The robot's rear screen case needs a backbone that hangs it on the mast. Zero is the middle of the mast's flat rear face, at the case's mid-height.

- Mast: the flat is 90 mm wide; its flanks run forward to 180 mm wide, 53 mm ahead.
- M6 mounting threads: 30 mm to each side, 482 mm up and down.
- Two screw heads, 10.5 mm across, stand on the flat 30 mm to each side, 230 mm down.
- Case sides: 2 mm sheets, each from 104 mm out and 45 mm ahead to 276 mm out and 25 mm behind. Their screw holes are 14 mm from the inner edge, at heights 0, ±230 and ±457.5.
- End trays close the case at ±469, with an 86 mm wide notch at the mast.
- An M22 socket 16 mm to the left and an M16 socket 20 mm to the right, both 63 mm up, look into the mast.

The case weighs about 11 kg. Passengers push it toward the mast. Twelve a year, indoors.

The case sides begin well ahead of the mast's rear face, so the backbone has to wrap round the mast. One 2 mm aluminium sheet with four bends does it: a 100 mm flat against the mast, two legs leaning forward and outward, and two 30 mm flanges behind the case sides. Laser and brake suit 12 a year.

The flat lies directly on the mast, so pushes go straight into it.

The folded length is 930 mm, 4 mm short of each tray's outer face, which leaves room for the trays' bends. Only the flat carries on, as an 84 mm wide lug through each notch to 492 mm. Its 7.5 mm holes leave the M6 screws reachable from outside with the case complete. Four screws share 108 N, or 27 N each.

Ten 2.7 mm pilots in the flanges take 3.5 mm tapping screws from the sides. Holes of 22.3 and 16.2 mm fit the sockets, and two of 14 mm clear the screw heads.

The part in FreeCAD (millimetres):

```python
"""Rear spine. x points forward, y to the left, z up; the mast's flat rear face lies at x = -247.5, and z = 0 is the case's mid-height."""

import math

import FreeCAD as App
import Part
from FreeCAD import Vector

SHEET = 2
PLATE = 3
SETBACK = 2 * SHEET  # from a flange's outer face to the start of its bend
SEAM = 0.3  # between neighbouring panels
EDGE_BREAK = 0.3
PILOT = {2.2: 1.7, 2.9: 2.3, 3.5: 2.7, 4.2: 3.3}  # pilot hole of each tapping screw
WHEELBASE = 430
RAIL_OFFSET = 55
TUBE = 25
BOLT_HOLE = 7
MAST_POST = 40
MAST_POST_Y = 30
MAST_RAIL_X = -WHEELBASE / 2 + RAIL_OFFSET
MAST_X = MAST_RAIL_X - TUBE / 2 - MAST_POST / 2
MAST_DEPTH = 55
MAST_BOLT_Z = (505, 757, 1469)
MAST_PORT_Z = 1050
LUG_HALF, LUG_END = 42, 10  # each screen case hangs on a lug above and a lug below it
VIDEO_SOCKET_Y = 16
SUPPLY_SOCKET_Y = -20
RIM_SCREW = 11.5
RIM_PLAY = 0.5  # a side between rim and shell, for their bends and their coats
RIM_OUT = SHEET + RIM_PLAY
REAR_SIDE = -272
REAR_HALF = 276
REAR_Z = (518, 1456)
REAR_RAIL_PITCH = 230
WING_ROOT, SPINE_HALF = Vector(-202, 104, 0), 50
X, Y, Z = Vector(1, 0, 0), Vector(0, 1, 0), Vector(0, 0, 1)
SIDES = (-1, 1)  # right, left

REAR_CASE = sum(REAR_Z) / 2  # height of the case's middle
REAR_H = (REAR_Z[1] - REAR_Z[0]) / 2
REAR_RAIL_Z = (-REAR_RAIL_PITCH, 0, REAR_RAIL_PITCH)
BACK = MAST_X - MAST_DEPTH
WING_TIP = Vector(REAR_SIDE, REAR_HALF, 0)
WING_WAY = (WING_TIP - WING_ROOT).normalize()
WING_OUT = WING_WAY.cross(Z)


def on_posts(reach, height):
    """A place behind each mast post, looking away from it, in the frame of the case."""
    return [(Vector(MAST_X - reach, j * MAST_POST_Y, height - REAR_CASE), X * -1) for j in SIDES]


def on_wing(side, along, z, proud=0):
    p = WING_ROOT + WING_WAY * along + WING_OUT * proud
    return Vector(p.x, side * p.y, z), Vector(WING_OUT.x, side * WING_OUT.y, 0)


COVER_SCREWS = on_posts(MAST_DEPTH, MAST_BOLT_Z[1])
REAR_LUG_BOLTS = on_posts(MAST_DEPTH + SHEET, MAST_BOLT_Z[0]) + on_posts(MAST_DEPTH + SHEET, MAST_BOLT_Z[2])
VIDEO_SOCKET, SUPPLY_SOCKET = ((Vector(BACK, y, MAST_PORT_Z - REAR_CASE), X) for y in (VIDEO_SOCKET_Y, SUPPLY_SOCKET_Y))
WING_RIM_SEATS = [on_wing(side, 14, j * (REAR_H - RIM_SCREW), RIM_OUT) for side in SIDES for j in SIDES]
SPINE_SEATS = [on_wing(side, 14, z) for side in SIDES for z in REAR_RAIL_Z]


def rod(d, z0, z1, places):
    """A cylinder from z0 to z1 along the axis of each place."""
    return [Part.makeCylinder(d / 2, z1 - z0, point + out * z0, out) for point, out in places]


def holes(places, d, depth=8):
    """A hole under each place."""
    return rod(d, -depth, 1, places)


def rounded(points, radii):
    """The face inside a polygon, with its own radius at each corner; 0 keeps the corner sharp."""
    arcs, ends = [], []
    for k, (p, r) in enumerate(zip(points, radii)):
        if not r:
            arcs.append(None)
            ends.append((p, p))
            continue
        a = (points[k - 1] - p).normalize()
        b = (points[(k + 1) % len(points)] - p).normalize()
        half = a.getAngle(b) / 2
        start, end = p + a * (r / math.tan(half)), p + b * (r / math.tan(half))
        middle = p + (a + b).normalize() * (r / math.sin(half) - r)
        arcs.append(Part.Arc(start, middle, end).toShape())
        ends.append((start, end))
    edges = []
    for k, arc in enumerate(arcs):
        if arc:
            edges.append(arc)
        edges.append(Part.LineSegment(ends[k][1], ends[(k + 1) % len(ends)][0]).toShape())
    return Part.Face(Part.Wire(edges))


def leftward(path, distance):
    """The path moved to its left, with mitred corners."""
    normals = [Z.cross((b - a).normalize()) for a, b in zip(path, path[1:])]
    return [p + (m + n) * (distance / (1 + m.dot(n))) for p, m, n in zip(path, normals[:1] + normals, normals + normals[-1:])]


def folded(path, t=SHEET):
    """The section of a sheet that lies left of the path, with a bend at each corner."""
    near, far = path, leftward(path, t)
    near_radii, far_radii = [0] * len(path), [0] * len(path)
    for k in range(1, len(near) - 1):
        left = (near[k] - near[k - 1]).cross(near[k + 1] - near[k]).z > 0
        near_radii[k], far_radii[k] = (2 * t, t) if left else (t, 2 * t)
    return rounded(near + far[::-1], near_radii + far_radii[::-1])


def mirrored(path):
    return [Vector(p.x, -p.y, 0) for p in path[::-1]]


SPINE_CORNER = WING_ROOT - WING_OUT * SHEET - WING_WAY * 4
edge = EDGE_BREAK

left = [Vector(BACK, SPINE_HALF, 0), SPINE_CORNER, SPINE_CORNER + WING_WAY * 30]
section = folded(mirrored(left) + left)
section.translate(Z * (SETBACK - REAR_H))
spine = section.extrude(Z * (2 * (REAR_H - SETBACK)))

# the back carries on past both ends of the case
lug_z = REAR_LUG_BOLTS[-1][0].z + LUG_END
corners = [Vector(BACK, y * LUG_HALF, z * lug_z) for y, z in ((-1, -1), (1, -1), (1, 1), (-1, 1))]
lugs = rounded(corners, [6] * 4).extrude(X * -SHEET)
spine = spine.fuse(lugs).removeSplitter()

cuts = holes(SPINE_SEATS + WING_RIM_SEATS, PILOT[3.5])
cuts += holes(REAR_LUG_BOLTS, BOLT_HOLE + 0.5)
cuts += holes([VIDEO_SOCKET], 22.3)
cuts += holes([SUPPLY_SOCKET], 16.2)
cuts += rod(14, -PLATE, PLATE, COVER_SCREWS)  # room for the heads of the mast cover's screws
spine = spine.cut(cuts)

# the cut edges on both faces: of the full-height lines only the wings' ends, the others border the bends
full_height = 2 * (REAR_H - SETBACK) - 1
cut_edges = [
    e for e in spine.Edges
    if e.Length > PLATE + SEAM
    and len(e.Vertexes) > 1
    and (e.Length < full_height or abs(e.CenterOfMass.y) > SPINE_CORNER.y + 20)
]
spine = spine.makeChamfer(edge, cut_edges)

result = spine
Part.show(result)
```
